- Bone between the middle and end joints of a robotic finger; the axes are 28 mm apart.
- Lower joint, z 0: sits in a fork 7 mm wide, on a 5 mm pin.
- Upper joint, z 28: takes a tongue 6.6 mm wide and 12 across, on a pin 11.4 mm long with a 6.4 x 1 mm head.
- Both turn 0 to 90°. The end joint has no drive and must follow the lower joint degree for degree.
- A 0.5 mm tendon bends this bone: it arrives in front at x -1.4 with a 5 mm lever and ends here. Pull 49 N, peak 78 N.
- A passive tendon in the plane x 1.4 runs from the bone below to the end bone; both drums have a 5 mm lever.
- The straightening tendon passes along the back at y 5.
- In the thumb, two steel pins 2 x 10 mm are glued across the back at z 13.3 and 20.3, to keep that tendon in.
- A holder for a joint sensor, 2.6 mm across, stands out on one side to x 8, at y -3.6 and z 21. It stays empty for now.
- 25 a year, indoors.

To make the end joint follow, the passive tendon has to cross this bone. It leaves the back of the lower drum and reaches the front of the upper one through a straight 1.3 mm channel. With equal levers of 5 mm, 28 mm apart, the slant is asin(10 / 28) = 21°, and the ratio is 1:1.

A slanted channel inside a small bone suits resin printing. The piece lies on its side, so both bores are upright.

The lower end is a 6.6 mm tongue with a 5.3 mm bore. The bending tendon presses it on the pin with 78 N at the peak, and the passive tendon adds up to about half of that: 117 / (5 x 6) = 3.9 MPa. The bending tendon wraps round the tongue and is knotted in a pocket behind.

The upper fork is 11.4 mm wide, so the pin's head ends flush. Its ears have heels that stop backward bending. The back tendon lies in a trough under two bridges.

The model, in build123d:

```python
"""Middle segment."""

import math
from itertools import cycle
from build123d import *

MIDDLE_L = 28
BONE_W = 13.6
END_JOINT_W = 11.4
BONE_FRONT = 7
DRUM_R = 6
TONGUE_W = 6.6
GAP = 0.2
BOND = 0.1
FORK_W, SHOULDER = TONGUE_W + 2 * GAP, DRUM_R + GAP
PIN_D = 5
PIN_PLAY = 0.3
HEAD_D = 6.4
HEAD_T = 1
HEAD_X, EAR_EDGE_R = END_JOINT_W / 2 - HEAD_T, 0.5  # a head's seat, from the digit's middle
CHANNEL_D = 1.3
KNOT_D = 2.2
TENDON_R = 5  # every tendon's lever on its drum
THROAT_W = 1
GROOVE_R, GROOVE_W = TENDON_R - 0.3, 4.4
FLEXOR_X = -1.4
COUPLING_X = 1.4
KNOT_Y = 3.6
LUG_D, LUG_Y, LUG_BACK, LUG_X = 2.6, -3.6, 7, 8  # holder for a joint sensor, before the end joint
MIDDLE_BRIDGES = (10.5, 17.5)
MIDDLE_KEEPERS = (13.3, 20.3)
KEEPER_D, KEEPER_L, KEEPER_Y = 2, 10, 6.5
CUT = Mode.SUBTRACT


def outline(points, radius=0):
    """A polygon, with its corners rounded if a radius is given."""
    turning = sum(a[0] * b[1] - a[1] * b[0] for a, b in zip(points, [*points[1:], points[0]]))
    with BuildSketch() as shape:
        Polygon(*(points if turning > 0 else points[::-1]), align=None)
        if radius:
            fillet(shape.vertices(), radius)
    return shape.sketch


def discs(d, *centres):
    with BuildSketch() as shape:
        with Locations(*centres):
            Circle(d / 2)
    return shape.sketch


def panel(u0, u1, v0, v1, radius=0):
    return outline([(u0, v0), (u1, v0), (u1, v1), (u0, v1)], radius)


def along_x(sketch, x0, x1, mode=Mode.ADD):
    """Extrudes a sketch drawn in (y, z)."""
    extrude(Plane.YZ.offset(x0) * sketch, x1 - x0, dir=(1, 0, 0), mode=mode)


def along_y(sketch, y0, y1, mode=Mode.ADD):
    """Extrudes a sketch drawn in (x, z)."""
    extrude(Plane.XZ.offset(-y0) * sketch, y1 - y0, dir=(0, 1, 0), mode=mode)


def along_z(sketch, z0, z1, mode=Mode.ADD):
    """Extrudes a sketch drawn in (x, y)."""
    extrude(Plane.XY.offset(z0) * sketch, z1 - z0, dir=(0, 0, 1), mode=mode)


def turned(profile):
    """A solid of revolution about Z from (radius, z) corners."""
    with BuildPart() as solid:
        revolve(Plane.XZ * outline(profile), Axis.Z)
    return solid.part


def bore(d, z0, z1, lead=0.3):
    """A hole along Z with a lead-in at both mouths."""
    r = d / 2
    return turned([(0, z0), (r + lead, z0), (r, z0 + lead), (r, z1 - lead), (r + lead, z1), (0, z1)])


def rounded_way(corners, *radii):
    """(point, direction) at both ends of a line through the corners, and at both ends of the arc that rounds each corner."""
    corners = [Vector(c) for c in corners]
    ways = [(b - a).normalized() for a, b in zip(corners, corners[1:])]
    stations = [(corners[0], ways[0])]
    for corner, before, after, radius in zip(corners[1:], ways, ways[1:], cycle(radii)):
        reach = radius * math.tan(math.radians(before.get_angle(after)) / 2)
        stations += [(corner - before * reach, before), (corner + after * reach, after)]
    return [*stations, (corners[-1], ways[-1])]


def channel(stations, d=CHANNEL_D):
    """The round passage along a rounded way."""
    edges = [Edge.make_tangent_arc(a, way, b) if k % 2 else Edge.make_line(a, b) for k, ((a, way), (b, _)) in enumerate(zip(stations, stations[1:]))]
    return Solid.sweep(Face(Wire.make_circle(d / 2, Plane(stations[0][0], z_dir=stations[0][1]))), Wire(edges))


def eye(z, way, stop=False):
    """Side view of a tongue or an ear round the axis at z, reaching up (1) or down (-1); its heel stops the joint from bending back."""
    with BuildSketch() as shape:
        add(discs(2 * DRUM_R, (0, z)))
        add(panel(-DRUM_R, DRUM_R, z, z - way * SHOULDER))
        if stop:
            add(outline([(0, z), (DRUM_R, z), (DRUM_R, z + way * 4.5), (5, z + way * DRUM_R), (0, z + way * DRUM_R)]))
    return shape.sketch


def bone_section(grow=0.0, back=DRUM_R):
    x, y = BONE_W / 2 + grow, BONE_FRONT + grow
    return outline([(-x, back), (-x, 1 - y), (1 - x, -y), (x - 1, -y), (x, 1 - y), (x, back)])


def add_shank(z0, z1):
    """The bone between two joints, cut back in front so that they close to a right angle."""
    along_z(bone_section(), z0, z1)
    for z, way in ((z0, 1), (z1, -1)):
        along_x(outline([(-DRUM_R, z), (-DRUM_R - 2, z + 2 * way), (-DRUM_R - 2, z)]), -BONE_W, BONE_W, CUT)


def drum_groove(z, way):
    with BuildSketch() as shape:
        add(panel(-DRUM_R - 1, DRUM_R + 1, z - way * 1.5, z + way * (DRUM_R + 1)))
        add(discs(2 * GROOVE_R, (0, z)), mode=CUT)
    return shape.sketch


def add_tongue(z, way, bored=True):
    along_x(eye(z, way), -TONGUE_W / 2, TONGUE_W / 2)
    along_x(drum_groove(z, way), -GROOVE_W / 2, GROOVE_W / 2, CUT)
    if bored:
        add(Pos(0, 0, z) * Rot(0, 90, 0) * bore(PIN_D + PIN_PLAY, -TONGUE_W / 2, TONGUE_W / 2), mode=CUT)


def ear(z, way, width, side):
    """One ear of a fork of that width, with its outer edge rounded."""
    with BuildPart() as solid:
        along_x(eye(z, way, stop=True), side * FORK_W / 2, side * width / 2)
        outer = solid.faces().sort_by(lambda face: side * face.center().X)[-1]
        fillet(outer.edges().sort_by(lambda edge: way * edge.center().Z)[1:], EAR_EDGE_R)
    return solid.part


def add_fork(z, width):
    """Two ears, one counterbored down to the seat of the pin's head."""
    add([ear(z, 1, width, side) for side in (1, -1)])
    add(Pos(0, 0, z) * Rot(0, 90, 0) * bore(PIN_D + BOND, -width / 2, width / 2), mode=CUT)
    along_x(discs(HEAD_D + BOND, (0, z)), HEAD_X, width, CUT)
    x, tip = FORK_W / 2, z + DRUM_R
    along_y(outline([(-x - 0.3, tip), (x + 0.3, tip), (x, tip - 0.6), (-x, tip - 0.6)]), -DRUM_R, DRUM_R, CUT)  # lead-in


def add_lug(length):
    along_x(discs(LUG_D, (LUG_Y, length - LUG_BACK)), END_JOINT_W / 2 - 1, LUG_X)


def cut_wrap(x):
    """A tendon's way over the drum at z = 0 to its knot at the back. It is open all over the front, so that the tendon leaves on a tangent at any angle."""
    way = panel(-DRUM_R - 1, 0, 0, GROOVE_R) + panel(-DRUM_R - 1, DRUM_R + 1, GROOVE_R, GROOVE_R + 1.1) - discs(2 * GROOVE_R, (0, 0))
    along_x(way, x - CHANNEL_D / 2, x + CHANNEL_D / 2, CUT)


def cut_knot(x, z, y=KNOT_Y):
    """The pocket for a glued stopper knot, 2 across, at the end of a channel."""
    along_y(discs(KNOT_D, (x, z)), y - 0.8, DRUM_R + 1, CUT)


def add_back(z0, z1, bridges=(), keepers=()):
    """The extensor's trough, the bridges over it, and the seats of the steel keepers."""
    along_z(panel(-GROOVE_W / 2, GROOVE_W / 2, GROOVE_R, DRUM_R + 1), z0, z1, CUT)
    for z in bridges:
        along_z(outline([(-5, DRUM_R), (5, DRUM_R), (4, DRUM_R + 1.3), (-4, DRUM_R + 1.3)]), z - 1.2, z + 1.2)
    for z in keepers:
        along_x(discs(KEEPER_D + BOND, (KEEPER_Y, z)), -KEEPER_L / 2 - BOND, KEEPER_L / 2 + BOND, CUT)


def crossing_way():
    """The coupling tendon's tangent from the back of the middle joint's drum to the front of the end joint's."""
    slant = math.asin(2 * TENDON_R / MIDDLE_L)
    y, z = TENDON_R * math.cos(slant), TENDON_R * math.sin(slant)
    return rounded_way([(COUPLING_X, y, z), (COUPLING_X, -y, MIDDLE_L - z)])


with BuildPart() as piece:
    add_shank(SHOULDER, MIDDLE_L - SHOULDER)
    add_tongue(0, -1)
    add_fork(MIDDLE_L, END_JOINT_W)
    add_back(0, MIDDLE_L, MIDDLE_BRIDGES, MIDDLE_KEEPERS)
    cut_wrap(FLEXOR_X)
    cut_knot(FLEXOR_X, TENDON_R + 0.3)
    add(channel(crossing_way()), mode=CUT)
    along_x(panel(0, DRUM_R, 0, 2.4) - discs(2 * GROOVE_R, (0, 0)), COUPLING_X - THROAT_W / 2, COUPLING_X + THROAT_W / 2, CUT)  # from the drum into that channel
    add_lug(MIDDLE_L)

result = piece.part
```
